- Seals the glass lid of a 250 ml food jar. It travels with the lid and comes off by hand for washing.
- Lid side: a flat flange 57.6 mm across, with a central spigot 43.4 mm in diameter. A retaining bead, 0.4 mm proud, starts 2.5 mm below the flange.
- Jar side: a half-round ridge 49.6 mm in diameter, 0.7 mm high, on a flat rim.
- Shut, the flange stops 2.05 mm above the ridge's top. The clamp supplies 70 N in all.
- The two glass faces may stray by 0.25 mm together, and the seal must still hold water. There is no pressure.
- It should not stick out past the jar's 62.6 mm collar.
- Spices, acidic jam, dishwasher at 70 °C, EU food contact rules.
- 500,000 a year, at the lowest cost that seals.

The glass can stray by 0.25 mm, so the squeeze must be well above that, and 70 N has to produce it. That calls for a soft ring: food-grade silicone of 30 Shore A, which also stands the dishwasher.

At 2.5 mm thick it fills the seat above the bead. The ridge sinks in 2.5 − 2.05 = 0.45 mm, or 18%, which leaves 0.2 mm at the worst glass. The load on the ridge is 70 / (π × 49.6) = 0.45 N per mm.

The ridge already concentrates the force, so the ring needs no lip or profile. It can be cut from sheet, bore and outline in one stroke of a steel-rule die, with no mould to pay for.

The bore is 41.8 mm, so it stretches 4% over the spigot and grips behind the bead, yet peels off by hand. The outside is 58 mm, which covers the whole flange and leaves a ring 8.1 mm wide with the ridge well inside its edges.

CAD program (FreeCAD, mm):

```python
"""Gasket."""

import FreeCAD as App
import Part
from FreeCAD import Vector

GASKET_R, GASKET_T = 29.0, 2.5
GASKET_BORE_R = 20.9  # free; stretched 4% over the spigot

disc = Part.makeCylinder(GASKET_R, GASKET_T)
bore = Part.makeCylinder(GASKET_BORE_R, GASKET_T)

result = disc.cut(bore)
Part.show(result)
```
